The soundboard of a twelve-string guitar turns string vibration into sound while it carries the strings' pull. 400 a year, used at 35 to 65% humidity. Positions are from the tail, on the centre line.

- Rim: 494 mm long, 372.5 mm wide, with a cutaway. The body is 382 mm wide, but an armrest bevel draws the face in by 9.5 mm at the widest place on the bass side; a second bevel draws it in at the cutaway. Trim takes the outer 4 mm.
- Saddle line: through 176 mm, slanted 3.7 degrees. The strings pull 1,060 N, 11.9 mm above the face.
- Six string pins, 11.2 mm apart, in a parallel row through 163.2 mm. They are 5.8 mm thick at the bridge's face, 8 mm above the top, taper by 3 degrees and must bear in the top too; two 2 mm string slots open into the front of each hole.
- Three pickup posts, 5.9 mm, 22.4 mm apart, 4.3 mm behind the saddle line.
- Neck tongue: 34 mm wide, reaching 78 mm in from the neck end.
- Inlaid lines, 1.2 mm deep: 0.75 mm wide along the edge; 0.75, 2.5 and 0.75 mm round the soundhole.
- Braces and a bridge plate are glued beneath.

Spruce is stiff along the grain for its weight, which suits a plate that must hold 1,060 N and still move. Two matched boards are joined with the grain along the strings, brought to 3 mm, and then routed as one, so every hole is placed from one setting.

The 102 mm soundhole is centred 333.5 mm from the tail, between the bridge and the neck. The pin holes carry on the pins' taper, about 5.3 mm at the face and 5.2 mm beneath, so the top bears the pins as well. The pickup holes are 6.5 mm, which keeps the posts from touching.

At the neck a notch leaves 1.2 mm round the tongue, so the neck can be moved when its angle is set. The channels for the thin lines are 0.794 mm wide, one pass of a 1/32 inch cutter, and leave 1.8 mm of wood below.

The part in FreeCAD (millimetres):

```python
"""Top."""

import math

import FreeCAD as App
import Part
from FreeCAD import Vector

BODY_L = 494
TOP_T = 3
SIDE_T = 2
TRIM = 4  # side and purfling together
LINE_AT, LINE_T = 6, 0.75  # thin line: from the edge, width
GROOVE, INLAY_DEEP = 0.794, 1.2  # channel for a thin line, of a 1/32 inch cutter
CUTAWAY_X = 31.5
TAIL, WAIST, HORN = (8, 258, 258), (166, 325, -56), (116.5, 404.5, 20)
LOWER_BOUT = ((0, 0, 0), TAIL, (58, 143, 133), (-16, 124, 208), WAIST)
UPPER_BOUT = ((71, 416, 68), (67, 425, 63), (30, BODY_L - 160, 160), (-CUTAWAY_X, BODY_L, 0))
CORNER = (CUTAWAY_X, BODY_L, 0)
BASS_FACE = ((0, 0, 0), TAIL, (31, 151, 149), (43, 147, 138), (21, 154, 160.5), WAIST, *UPPER_BOUT)
TREBLE_FACE = (*LOWER_BOUT, HORN, (73, 444, -34), (CUTAWAY_X + 90, 476, -90), CORNER)
HOLE_Y, HOLE_D = 333.5, 102
ROSETTE = ((57.5, LINE_T), (60.5, 2.5), (64, LINE_T))  # radius and width of each ring
TONGUE_W = 34
TONGUE_L = 78
TONGUE_R = 5
TONGUE_PLAY = 1.2
SADDLE_Y, SADDLE_ANGLE = 176, 3.7
BRIDGE_H = 8
PIN_PITCH, PIN_BEHIND = 11.2, 12.8
PIN_D = 5.8
PIN_TAPER = 3
PIN_GRIP = 0.03
KEYHOLE_D, KEYHOLE_AT = 1.984, 2.5  # each string has its own 5/64 inch slot in the front of the pin's hole, too narrow for its ball
PIEZO_BEHIND = 4.3
PIEZO_CLEAR = 6.5  # through top and plate
SADDLE_PAIR = 3
BRIDGE = Vector(0, SADDLE_Y, 0)


def tan(degrees):
    return math.tan(math.radians(degrees))


def runs(path):
    """The straights and arcs of an outline: (distance from its start, length, x, y, heading, radius or 0)."""
    rows, s = [], 0
    for (x, y, r), (x1, y1, r1) in zip(path, path[1:]):
        span = math.hypot(x1 - x, y1 - y)
        heading = math.atan2(y1 - y, x1 - x) - math.asin((r1 - r) / span)
        if rows:
            was = rows[-1][4]
            heading = was + math.remainder(heading - was, math.tau)
            rows.append((s, r * (heading - was), x + r * math.sin(was), y - r * math.cos(was), was, r))
            s += rows[-1][1]
        rows.append((s, math.sqrt(span**2 - (r1 - r) ** 2), x + r * math.sin(heading), y - r * math.cos(heading), heading, 0))
        s += rows[-1][1]
    return rows


def length(path):
    return sum(run[1] for run in runs(path))


def station(path, s, inset=0):
    """The point at distance s along the outline, moved into the body by inset."""
    start, _, x, y, was, r = [run for run in runs(path) if run[0] <= s][-1]
    if r:
        heading = was + (s - start) / r
        x += r * (math.sin(heading) - math.sin(was))
        y += r * (math.cos(was) - math.cos(heading))
    else:
        heading = was
        x += (s - start) * math.cos(heading)
        y += (s - start) * math.sin(heading)
    return x - inset * math.sin(heading), y + inset * math.cos(heading)


def track(path, inset, start, end):
    """The points of a stretch of an outline: the ends of its edges, with each edge's middle between them."""
    marks = [start, *(run[0] for run in runs(path)[1:] if start + 0.01 < run[0] < end - 0.01), end]
    points = [station(path, start, inset)]
    for a, b in zip(marks, marks[1:]):
        points += [station(path, (a + b) / 2, inset), station(path, b, inset)]
    return points


def line(a, b):
    return Part.LineSegment(Vector(*a, 0), Vector(*b, 0)).toShape()


def follow(points):
    """Draw the lines and arcs of a track, from its first point."""
    edges = []
    for a, m, b in zip(points[::2], points[1::2], points[2::2]):
        bow = math.hypot(2 * m[0] - a[0] - b[0], 2 * m[1] - a[1] - b[1])
        if bow < 1e-6:
            edges.append(line(a, b))
        else:
            edges.append(Part.Arc(Vector(*a, 0), Vector(*m, 0), Vector(*b, 0)).toShape())
    return edges


def groove(path, start, end):
    """The channel for the thin line along a stretch of an outline."""
    outer = track(path, LINE_AT - GROOVE / 2, start, end)
    inner = track(path, LINE_AT + GROOVE / 2, start, end)
    edges = follow(outer) + [line(outer[-1], inner[-1])] + follow(inner[::-1]) + [line(inner[0], outer[0])]
    return Part.Face(Part.Wire(edges)).extrude(Vector(0, 0, -INLAY_DEEP))


FACE_MIDDLE = length(BASS_FACE) - CUTAWAY_X
FACE_END = length(TREBLE_FACE) - SIDE_T
PINS = [(x, x * tan(SADDLE_ANGLE) - PIN_BEHIND) for x in ((k - 2.5) * PIN_PITCH for k in range(6))]
PIEZOS = [(k * 2 * PIN_PITCH, -PIEZO_BEHIND) for k in (-1, 0, 1)]  # along the saddle
KEYHOLES = [(x + side * SADDLE_PAIR / 2, y + KEYHOLE_AT) for x, y in PINS for side in (-1, 1)]


def pin_radius(below):
    """Of the pin's taper, below the bridge's face."""
    return PIN_D / 2 - below * tan(PIN_TAPER / 2)


def tongue_pocket():
    wide = TONGUE_W + 2 * TONGUE_PLAY
    deep = TONGUE_L + TONGUE_PLAY
    box = Part.makeBox(wide, 2 * deep, TOP_T, Vector(-wide / 2, BODY_L - deep, -TOP_T))
    upright = [edge for edge in box.Edges if edge.BoundBox.ZLength > TOP_T / 2]
    return box.makeFillet(TONGUE_R + TONGUE_PLAY, upright)


def pin_holes():
    """One taper runs through bridge, top and plate, so that all three bear the pin."""
    bottom = pin_radius(BRIDGE_H + TOP_T) - PIN_GRIP
    upper = pin_radius(BRIDGE_H) - PIN_GRIP
    return [Part.makeCone(bottom, upper, TOP_T, BRIDGE + Vector(x, y, -TOP_T)) for x, y in PINS]


def top_blank():
    treble = track(TREBLE_FACE, TRIM, 0, FACE_END)
    bass = [(-x, y) for x, y in track(BASS_FACE, TRIM, 0, FACE_MIDDLE)]
    middle = (0, treble[-1][1])
    edges = follow(treble) + [line(treble[-1], middle), line(middle, bass[-1])] + follow(bass[::-1])
    return Part.Face(Part.Wire(edges)).extrude(Vector(0, 0, -TOP_T))


top = top_blank().cut(tongue_pocket())
top = top.cut(Part.makeCylinder(HOLE_D / 2, TOP_T, Vector(0, HOLE_Y, -TOP_T)))

top = top.cut(groove(BASS_FACE, 0, FACE_MIDDLE).mirror(Vector(0, 0, 0), Vector(1, 0, 0)))
top = top.cut(groove(TREBLE_FACE, 0, FACE_END + 1))
for radius, wide in ROSETTE:
    half = (wide + GROOVE - LINE_T) / 2
    floor = Vector(0, HOLE_Y, -INLAY_DEEP)
    ring = Part.makeCylinder(radius + half, INLAY_DEEP, floor).cut(Part.makeCylinder(radius - half, INLAY_DEEP, floor))
    top = top.cut(ring)

for hole in pin_holes():
    top = top.cut(hole)
for x, y in KEYHOLES:
    top = top.cut(Part.makeCylinder(KEYHOLE_D / 2, TOP_T, BRIDGE + Vector(x, y, -TOP_T)))
for x, y in PIEZOS:
    hole = Part.makeCylinder(PIEZO_CLEAR / 2, TOP_T, BRIDGE + Vector(x, y, -TOP_T))
    top = top.cut(hole.rotated(BRIDGE, Vector(0, 0, 1), SADDLE_ANGLE))

result = top.removeSplitter()
Part.show(result)
```
